This side wall joins a tracked carrier's deck, floor and drive. Datum: x outward from the floor's side edge, y from the body's front, z from the floor's underside.

- Stands on a beam at z 0; body length 872.
- The floor drops 54 mm at 45° from y 647.
- A deck rail, x -26 to 4, rests on it at z 212 with 2.5 kN.
- The track runs at x 8.5, so little may stand out.
- Drive plate behind it, centred y 784, z 24: its 115 mm square pad, corner radius 12, stands 2 mm into the wall and must stay open to a 108 mm square flange bearing, which seats on it from outside. It brings 4 kN and 240 N m.
- M10 deck bolts at y 77 and 617, z 180, with weld nuts inside (pilot 12.5).
- A socket must reach an 18 mm nut outside, at y 335, z 52.
- Mud and rain; 300 a year.

With the track at 8.5 mm, a flat outer face matters most. A 3 mm sheet leaves 5.5 mm, and everything that stiffens it turns inward.

The wall is S235, laser-cut, with one bend: a 25 mm flange along the top. The deck rail rests on this flange instead of on a cut edge, and the flange keeps the long wall from buckling sideways.

The lower edge follows the floor down its 45° step, so both can be welded along their whole length. The drive's window is 116 mm square with a 12 mm corner radius, 0.5 mm clear of the pad on each side, so the pad places the drive plate for welding. A strip about 20 mm high remains below the window.

The two deck-bolt holes are 12.7 mm, which centres the weld nuts' pilots. A 40 mm hole lets a socket through to the nut and can be plugged afterwards.

CAD program (OpenSCAD, mm):

```openscad
// Left wall, drawn in side view: x here is the brief's y - 317, y is the brief's z + 160, and z is the brief's x.

$fn = 96;
eps = 0.01;

SHEET = 3;
BEND_R = 3;
WELD_NUT_PILOT = 12.5;  // DIN 929, M10
DECK_TOP = 405;
RIB_HEIGHT = 30;
MOUNT_Y = [-240, 300];
MOUNT_Z = 340;
BODY_FRONT = -317;
FLOOR_Z = 160;
BODY_REAR = 555;
BELLY_Y = 330;
BELLY_DROP = 54;  // the floor drops under the gearboxes
BODY_TOP = DECK_TOP - SHEET - RIB_HEIGHT;
WALL_FLANGE = 25;
ACCESS_D = 40;
TRACK_PITCH = 66;
TRACK_LINKS = 38;
TRACK_IN = 10;
TRACK_LUG = 19;
ROLLER_D = 110;
ROLLER_FIRST = -254;
ROLLER_PITCH = 208;
ROLLER_COUNT = 4;
TOP_ROLLER_Y = 18;
ROLLER_LAST = ROLLER_FIRST + (ROLLER_COUNT - 1) * ROLLER_PITCH;
ROLLER_Z = TRACK_LUG + TRACK_IN + ROLLER_D / 2;
IDLER_D = 150;
IDLER_Z = 191;
SPROCKET_Y = 467;
SPROCKET_Z = 184;
TEETH = 9;
SPROCKET_R = TEETH * TRACK_PITCH / (2 * PI);
DRIVE_PAD = 115;
DRIVE_PAD_R = 12;
DRIVE_PAD_PLAY = 1;

// Centre and cord radius of each wheel that turns the track, in the order it runs.
function track_wheels(idler_y) = [
    [[SPROCKET_Y, SPROCKET_Z], SPROCKET_R],
    [[idler_y, IDLER_Z], IDLER_D / 2 + TRACK_IN],
    [[ROLLER_FIRST, ROLLER_Z], ROLLER_D / 2 + TRACK_IN],
    [[ROLLER_LAST, ROLLER_Z], ROLLER_D / 2 + TRACK_IN]
];

// Outward angle of the straight that runs from wheel a to wheel b.
function run_angle(a, b) =
    let (d = b[0] - a[0])
    atan2(d.y, d.x) - acos((a[1] - b[1]) / norm(d));

// For each wheel: the outward angle of the straight that leaves it, and the length of that straight with the wrap on the next wheel.
function track_runs(idler_y) =
    let (
        wheels = track_wheels(idler_y),
        angles = [for (k = [0:3]) run_angle(wheels[k], wheels[(k + 1) % 4])]
    )
    [for (k = [0:3])
        let (
            a = wheels[k],
            b = wheels[(k + 1) % 4],
            straight = sqrt(pow(norm(b[0] - a[0]), 2) - pow(a[1] - b[1], 2)),
            wrap = ((angles[(k + 1) % 4] - angles[k]) % 360 + 360) % 360
        )
        [angles[k], straight + wrap * PI / 180 * b[1]]];

function track_length(idler_y) = [for (run = track_runs(idler_y)) run[1]] * [1, 1, 1, 1];

// Where the idler stands when the track is taut.
function taut_idler(y = -SPROCKET_Y, steps = 12) =
    steps == 0 ? y
    : taut_idler(y + (track_length(y) - TRACK_LINKS * TRACK_PITCH) / 2, steps - 1);

IDLER_Y = taut_idler();
TOP_ANGLE = track_runs(IDLER_Y)[0][0];
TOP_ROLLER_Z = SPROCKET_Z
    + (SPROCKET_R - TRACK_IN - ROLLER_D / 2 - (TOP_ROLLER_Y - SPROCKET_Y) * cos(TOP_ANGLE)) / sin(TOP_ANGLE);

function arc(centre, r, from, to, steps = 24) =
    [for (k = [0:steps])
        let (a = from + (to - from) * k / steps)
        centre + r * [cos(a), sin(a)]];

// The section of the bent top edge, with the bend radius at its corner.
module folded() {
    start = BODY_TOP - SHEET / 2 - 10;
    bend = [BODY_TOP - SHEET - BEND_R, -BEND_R];
    polygon(concat(
        [[start, 0], [start, SHEET]],
        arc(bend, BEND_R + SHEET, 90, 0),
        [[BODY_TOP, SHEET - WALL_FLANGE], [BODY_TOP - SHEET, SHEET - WALL_FLANGE]],
        arc(bend, BEND_R, 0, 90)
    ));
}

module wall_outline(top) {
    belly = FLOOR_Z - BELLY_DROP;
    pad = DRIVE_PAD + DRIVE_PAD_PLAY;
    difference() {
        polygon([
            [BODY_FRONT, FLOOR_Z], [BELLY_Y - 2, FLOOR_Z],
            [BELLY_Y + BELLY_DROP - 2, belly], [BODY_REAR, belly],
            [BODY_REAR, top], [BODY_FRONT, top]
        ]);
        // the flange bearing seats on the drive plate
        translate([SPROCKET_Y, SPROCKET_Z])
            offset(r = DRIVE_PAD_R)
                square(pad - 2 * DRIVE_PAD_R, center = true);
        // a socket reaches the top roller's inner nut
        translate([TOP_ROLLER_Y, TOP_ROLLER_Z])
            circle(d = ACCESS_D);
        for (y = MOUNT_Y)
            translate([y, MOUNT_Z])
                circle(r = WELD_NUT_PILOT / 2 + 0.1);
    }
}

module wall() {
    linear_extrude(SHEET)
        wall_outline(BODY_TOP - BEND_R - SHEET);
    translate([BODY_FRONT, 0, 0])
        rotate([90, 0, 90])
            linear_extrude(BODY_REAR - BODY_FRONT)
                folded();
}

wall();
```
